- Axle that carries both upper hand rail tubes of a gait trainer on its lifting spine.
- Datum: the spine's middle.
- It is held for good in a steel boss, 70 mm long, reamed 27 H7.
- A stainless tube of 27 mm bore slides onto each end, beginning 36 mm out. Each is held by a vertical 12 mm spring pin, 50 mm out. The tubes' bends begin 225 mm out.
- When a patient leans on one rail's front end, the core bends with an estimated 500 N m at the boss's mouth, and 2.7 kN acts across it.
- The rails come off for service; the core does not.
- Indoors, hidden under a cover.
- 30 a year.

500 N m on a bar that fits a 27 mm bore is 265 MPa, beyond what mild or common stainless steel yields at. I turn the core from 42CrMo4 bought tempered, with a yield near 750 MPa, so it needs no heat treatment after machining.

The middle is ground to 27.05 mm over 69 mm for a press fit in the boss. Short 15° cones lead into it. Outside the boss the core is 26.8 mm, which gives the tubes 0.2 mm of play to slide on.

It is 340 mm long, so each tube is held over 134 mm and the core ends 55 mm before the bend. The middle 140 mm stay solid, past the pin holes. Beyond that the ends are bored 20 mm, which saves 0.5 kg; where the bores begin, about 405 N m is left, or 310 MPa. The 12 mm cross holes are drilled in a jig.

The part in build123d (millimetres):

```python
"""Rail core."""

import math
from build123d import *

X = Vector(1, 0, 0)
Z = Vector(0, 0, 1)


def sin(a):
    return math.sin(math.radians(a))


def tan(a):
    return math.tan(math.radians(a))


CORE = (26.8, 340, 20)
CORE_BOSS = (38, 70, 27)  # diameter, length and reamed bore of the bosses that are welded through the spine
CORE_SEAT, CORE_SOLID = CORE_BOSS[2] + 0.05, 140  # a core's middle is pressed into its boss, H7/t6, and is solid over this length
CORE_CHAMFER, CORE_LEAD_IN = 1, 15  # chamfer at its ends; angle of the cones that lead up to its seat
CORE_PIN, CORE_PIN_X = (12, 35, 2.5), 50  # diameter, length and wall of the spring pins, ISO 8752
LOW = (Align.CENTER, Align.CENTER, Align.MIN)


def facing(at, way, x=None):
    """The place at a point, with its z along way."""
    return Location(Plane(origin=at, z_dir=way, x_dir=x))


def corner(before, at, after):
    """Start, middle and end of the arc that rounds a corner (u, v, radius)."""
    p = Vector(*at[:2])
    a, b = (Vector(*before[:2]) - p).normalized(), (Vector(*after[:2]) - p).normalized()
    half = a.get_angle(b) / 2
    return p + a * (at[2] / tan(half)), p + (a + b).normalized() * (at[2] / sin(half) - at[2]), p + b * (at[2] / tan(half))


def outline(points):
    """A face through corners (u, v), or (u, v, radius) where they are rounded."""
    arcs = [corner(points[k - 1], p, points[(k + 1) % len(points)]) if len(p) > 2 else (Vector(*p),) for k, p in enumerate(points)]
    edges = []
    for arc, following in zip(arcs, arcs[1:] + arcs[:1]):
        if len(arc) > 1:
            edges.append(Edge.make_three_point_arc(*arc))
        if (following[0] - arc[-1]).length > 1e-6:
            edges.append(Edge.make_line(arc[-1], following[0]))
    return Face(Wire(edges))


def drill(d, points, way, depth):
    with Locations(*[facing(p, way) for p in points]):
        Cylinder(d / 2, depth, align=LOW, mode=Mode.SUBTRACT)


def turned(profile):
    """A piece turned about z from corners (r, z)."""
    with BuildPart() as piece:
        with BuildSketch(Plane.XZ):
            add(outline(profile))
        revolve(axis=Axis.Z)
    return piece.part


def rail_core(d, length, bore):
    """An axle along z, with its seat in the middle."""
    r, end, mouth = d / 2, length / 2, CORE_BOSS[1] / 2
    half = [(CORE_SEAT / 2, mouth - (CORE_SEAT / 2 - r) / tan(CORE_LEAD_IN)), (r, mouth), (r, end - CORE_CHAMFER), (r - CORE_CHAMFER, end), (0, end)]
    with BuildPart() as core:
        add(turned(half + [(u, -v) for u, v in half[::-1]]))
        for s in (-1, 1):
            drill(bore, [(0, 0, s * end)], -s * Z, end - CORE_SOLID / 2)
            drill(CORE_PIN[0], [(r, 0, s * CORE_PIN_X)], -X, d)
    return core.part


result = rail_core(*CORE)
```
